Upper casing of an 18,000 rpm commutator motor. The datum is its lower face on the motor's axis; x is right, y is back.

- Casing below: 92 mm across, 87.95 mm spigot rising 3 mm, four M4 holes 11 mm deep on an 81 mm circle, at 45° to x, for 45 mm screws on 0.5 mm serrated washers.
- Bearing: 22 mm, at 34 to 41 mm, with a 0.7 mm spring washer above.
- Commutator: 26 mm, at 6 to 27 mm.
- Two brush holders on x at 18 mm height: 17.96 mm bodies from radius 27, 23 mm flanges seated at radius 39, 24 mm caps. Brushes are changed from outside; each holder has a keyway below for an M3 screw.
- Above, at 45 mm: two M4 pillars at x ±38, an earth screw M4 at (17, 23), an 8 mm grommet at (-11, 23). The 8 mm motor shaft passes up through to a toothed speed wheel at 46.5 mm. The optical sensor over its teeth, at (16, 0), needs a dark background.
- Cooling air passes down through; brush leads are plugged on from above.
- Carries protective earth.
- 1,000 a year.

Bearing, commutator and brushes must share one axis, so I turn this piece from 6061 aluminium, with the 88 mm register and the 22 mm bearing seat in one chucking. It is 92 mm across and 45 mm high.

A 60 mm chamber leaves a 16 mm wall. That thickness supports the brush holders in 18 mm cross bores. Counterbores of 24.5 mm, down to radius 39, set their depth and take in the caps. An M3 hole from below meets each bore for its locking screw.

A 12 mm web closes the top and holds the bearing. Two curved windows, 12 mm wide, let air down past the bearing and give access to the brush leads. A 6 mm hole at the sensor widens one window, so the sensor looks into the dark chamber.

Tie screws enter from above in 7 mm deep counterbores, leaving 35 mm of grip. The pillar threads are 10 mm deep and stop 4.7 mm above the brush counterbores.

Powder coat covers the outside; fits, seam and earth seats stay bare.

The model, in OpenSCAD:

```openscad
// Brush housing. The model's z = 0 is its lower face.
// SEAM_2, BODY_H and the names that end in _Z are heights from the motor's underside, 123 mm lower.

$fn = 180;
eps = 0.01;

BODY_D = 92;
SEAM_2 = 123;
BODY_H = 168;
REGISTER_D = 88;
REGISTER_H = 3;
BEARING_D = 22;
BEARING_W = 7;
UPPER_BEARING_Z = 157;
WEB_Z = 156;
TIE_R = 40.5;
TIE_GRIP = 35;
TIE_COUNTERBORE = 8;
// the brush leads are plugged in through the two air windows
AIR_R = 23.5;
AIR_W = 12;
AIR_ARC = 60;
WEB_TAP = 10;
EARTH_AT = [17, 23];
EARTH_TAP = 8.5;
LEAD_AT = [-11, 23];
LEAD_HOLE = 8;
// between the wheel's teeth the speed sensor looks into a dark hole
SENSOR_AT = [16, 0];
SIGHT_D = 6;
BRUSH_Z = 141;
BRUSH_ROOM_D = 60;
HOLDER_D = 18;
HOLDER_START = 27;
HOLDER_SEAT = 39;
BRUSH_CAP_D = 24;
PILLAR_X = 38;
BRUSH_HOUSING_L = BODY_H - SEAM_2;
WASHER_SEAT = UPPER_BEARING_Z + BEARING_W + 0.7 - SEAM_2;

// [diameter, z] or [diameter, z, chamfer]: up the outside, down the inside
BRUSH_HOUSING = [
    [BODY_D, 0, 0.5],
    [BODY_D, BRUSH_HOUSING_L, 0.5],
    [16, BRUSH_HOUSING_L],
    [16, WASHER_SEAT],
    [BEARING_D, WASHER_SEAT],
    [BEARING_D, WEB_Z - SEAM_2, 0.5],
    [BRUSH_ROOM_D, WEB_Z - SEAM_2],
    [BRUSH_ROOM_D, REGISTER_H, 0.5],
    [REGISTER_D, REGISTER_H],
    [REGISTER_D, 0, 0.3]
];
TIE_AT = [for (a = [45:90:315]) TIE_R * [cos(a), sin(a)]];
PILLAR_AT = [[-PILLAR_X, 0], [PILLAR_X, 0]];
HOLDER_SCREW_AT = [for (side = [-1, 1]) [side * (BRUSH_ROOM_D / 2 + HOLDER_SEAT) / 2, 0]];

function toward(a, b, distance) = a + distance * (b - a) / norm(b - a);

module half_section(corners) {
    n = len(corners);
    p = [for (c = corners) [c[0] / 2, c[1]]];
    polygon([
        for (i = [0:n - 1])
            each len(corners[i]) == 3
                ? [toward(p[i], p[(i + n - 1) % n], corners[i][2]),
                   toward(p[i], p[(i + 1) % n], corners[i][2])]
                : [p[i]]
    ]);
}

// A blind hole down from the top face
module top_hole(r, depth) {
    translate([0, 0, BRUSH_HOUSING_L - depth])
        cylinder(r = r, h = depth + eps);
}

module slot_arc(r, w, arc) {
    polygon(concat(
        [for (a = [-arc / 2:2:arc / 2]) (r + w / 2) * [cos(a), sin(a)]],
        [for (a = [arc / 2:-2:-arc / 2]) (r - w / 2) * [cos(a), sin(a)]]
    ));
    for (a = [-arc / 2, arc / 2])
        rotate(a) translate([r, 0]) circle(d = w);
}

module tie_hole() {
    translate([0, 0, -eps])
        cylinder(r = 2.25, h = BRUSH_HOUSING_L + 2 * eps);
    top_hole(TIE_COUNTERBORE / 2, BRUSH_HOUSING_L - REGISTER_H - TIE_GRIP);
}

module web_windows() {
    for (middle = [0, 180])
        rotate(middle) slot_arc(AIR_R, AIR_W, AIR_ARC);
    translate(LEAD_AT) circle(d = LEAD_HOLE);
    translate(SENSOR_AT) circle(d = SIGHT_D);
}

module holder_bore() {
    translate([0, 0, HOLDER_START])
        cylinder(d = HOLDER_D, h = HOLDER_SEAT - HOLDER_START + eps);
    translate([0, 0, HOLDER_SEAT])
        cylinder(r = BRUSH_CAP_D / 2 + 0.25, h = BODY_D / 2 - HOLDER_SEAT + eps);
}

difference() {
    rotate_extrude() half_section(BRUSH_HOUSING);

    for (p = TIE_AT)
        translate(p) tie_hole();
    for (p = PILLAR_AT)
        translate(p) top_hole(2, WEB_TAP);
    translate(EARTH_AT) top_hole(2, EARTH_TAP);

    translate([0, 0, WEB_Z - SEAM_2 - eps])
        linear_extrude(BODY_H - WEB_Z + 2 * eps) web_windows();

    for (side = [-1, 1])
        translate([0, 0, BRUSH_Z - SEAM_2])
            rotate([0, side * 90, 0]) holder_bore();

    for (p = HOLDER_SCREW_AT)
        translate(p) cylinder(r = 1.5, h = BRUSH_Z - SEAM_2);
}
```
